- Guards a toothed belt drive running at 3,000 rpm, so that no finger can reach it. Removed when the belt is tensioned.
- Datum: the first pulley's axis, on the outer face of the motor plate; y toward the second pulley, z across.
- Motor plate: y -67.5 to 162.5, z ±35. The cover may not reach beyond this outline.
- Pulleys at y 0 and y 115: up to 42 mm in diameter, reaching up to 30 mm out from the plate.
- Four posts, 8 mm in diameter and 43 mm high, stand at y -55 and 154, z ±14. Each has an M4 thread in its end.
- Sensor leads may be clipped to the outside. Indoor dust.
- 400 a year.

This is a box with one open side, folded from a single blank of 1 mm stainless 304. At 400 a year a laser and a press brake need no tool of their own.

It follows the motor plate, 230 x 70 mm, and is 44 mm deep, so its face rests on the 43 mm posts. The rim stops 0.2 mm short of the plate: the screws then pull the face onto the posts and the rim cannot hold it off. Inside, at least 13 mm stays free around and in front of the pulleys.

The long sides are folded first, then the ends. Each flap stops 2 mm short of the outer corner, so they do not meet in bending. The small open corners that remain are far too narrow for a finger.

Four 4.5 mm holes take the M4 screws. Hands touch the rim at each belt service, so the cut edges are broken by 0.3 mm.

The part in CadQuery (millimetres):

```python
"""Belt cover."""

import cadquery as cq

CLEARANCE = {2: 2.4, 3: 3.4, 4: 4.5, 5: 5.5, 6: 6.6}
EDGE_BREAK = 0.3  # brushed onto the cut edges of sheets that are too large to tumble
HALF = 67.5
PLATE_WIDTH = 70
PLATE_REACH = 162.5
BELT_COVER_DEPTH, BELT_COVER_THICK = 44, 1
POST_Y = (-55, 154)
POST_Z = 14


def folded(plane, low, high, start, end):
    """A sheet bent into a channel between low and high, with an inside bend radius of its thickness."""
    return (
        cq.Workplane(plane)
        .workplane(offset=start)
        .moveTo(rim, low)
        .lineTo(deep - 2 * t, low)
        .tangentArcPoint((deep, low + 2 * t), relative=False)
        .lineTo(deep, high - 2 * t)
        .tangentArcPoint((deep - 2 * t, high), relative=False)
        .lineTo(rim, high)
        .lineTo(rim, high - t)
        .lineTo(deep - 2 * t, high - t)
        .tangentArcPoint((deep - t, high - 2 * t), relative=False)
        .lineTo(deep - t, low + 2 * t)
        .tangentArcPoint((deep - 2 * t, low + t), relative=False)
        .lineTo(rim, low + t)
        .close()
        .extrude(end - start)
    )


def break_cut_edges(sheet, cut_faces, thick):
    """Both edges of each cut face of a sheet."""
    return (
        sheet.faces(cut_faces)
        .edges()
        .filter(lambda edge: abs(edge.Length() - thick) > 1e-6)
        .chamfer(EDGE_BREAK)
    )


brushed = True

t, deep, wide, rim = BELT_COVER_THICK, BELT_COVER_DEPTH, PLATE_WIDTH / 2, 0.2

ends = folded("XY", -HALF, PLATE_REACH, 2 * t - wide, wide - 2 * t)
cover = folded("XZ", -wide, wide, 2 * t - PLATE_REACH, HALF - 2 * t)
if brushed:
    ends = break_cut_edges(ends, "<X or |Z", t)
    cover = break_cut_edges(cover, "<X or |Y", t)

holes = (
    cq.Workplane("YZ", origin=(deep, 0, 0))
    .pushPoints([(y, z) for y in POST_Y for z in (-POST_Z, POST_Z)])
    .circle(CLEARANCE[4] / 2)
    .extrude(-t)
)

result = cover.union(ends).cut(holes)
```
